- Keeps two batteries in place on the steel floor of a mower's electrics box.
- Each battery is 181 x 77 x 167 and weighs 6 kg. They stand end to end, with their middles 90.9 mm either side of the datum, the centre of the pair.
- On a 50 degree slope they push sideways or lengthwise with 90 N together. A separate strap holds them down.
- The strap's legs come down 185.5 mm either side of the datum.
- The box's front wall is 45 mm ahead of the datum. A circuit board starts 43 mm behind it, 18 mm above the floor.
- The batteries must lift straight out.
- Some damp. One for each mower, 300 a year.

The batteries need a low edge all round, thin enough for the gaps to strap and board. A tray of 2 mm S235 with four folded lips does it, laser-cut in one blank.

Inside it measures 364.4 x 78.6. The pair is 362.8 x 77, so 0.8 mm remains on every side: enough to lift them out, too little for them to hammer. Outside it is 368.4 x 82.6. That leaves 1.3 mm to the strap's legs and 1.7 to the board.

The lips are 20 high. They only stop sliding, at 90 N, since the strap prevents tipping. They end short of the corners, which avoids corner seams and lets water out onto the box's floor.

Two 10 mm holes, one under the middle of each battery, take plug welds to the floor. The welds are made from above, and no bolt head stands up under a battery. The tray is coated with the box.

CAD program (CadQuery, mm):

```python
"""Battery tray."""

import cadquery as cq

THIN = 2
BATTERY_SIZE, BATTERY_AT, TRAY_H, TRAY_PLAY = (181, 77, 167), (90.9, 377), 20, 0.8

half_x, half_y = BATTERY_AT[0] + BATTERY_SIZE[0] / 2 + TRAY_PLAY + THIN, BATTERY_SIZE[1] / 2 + TRAY_PLAY + THIN

long_walls = (
    cq.Workplane("XY")
    .box(2 * (half_x - 3 * THIN), 2 * half_y, TRAY_H, centered=(True, True, False))
    .edges("|X and <Z")
    .fillet(2 * THIN)
    .faces("<X or >X or >Z")
    .shell(-THIN)
)
end_walls = (
    cq.Workplane("XY")
    .box(2 * half_x, 2 * (half_y - 3 * THIN), TRAY_H, centered=(True, True, False))
    .edges("|Y and <Z")
    .fillet(2 * THIN)
    .faces("<Y or >Y or >Z")
    .shell(-THIN)
)

tray = (
    long_walls.union(end_walls)
    .copyWorkplane(cq.Workplane("XY"))
    .rarray(2 * BATTERY_AT[0], 1, 2, 1)
    .circle(10 / 2)  # plug welds
    .cutThruAll()
)

result = tray
```
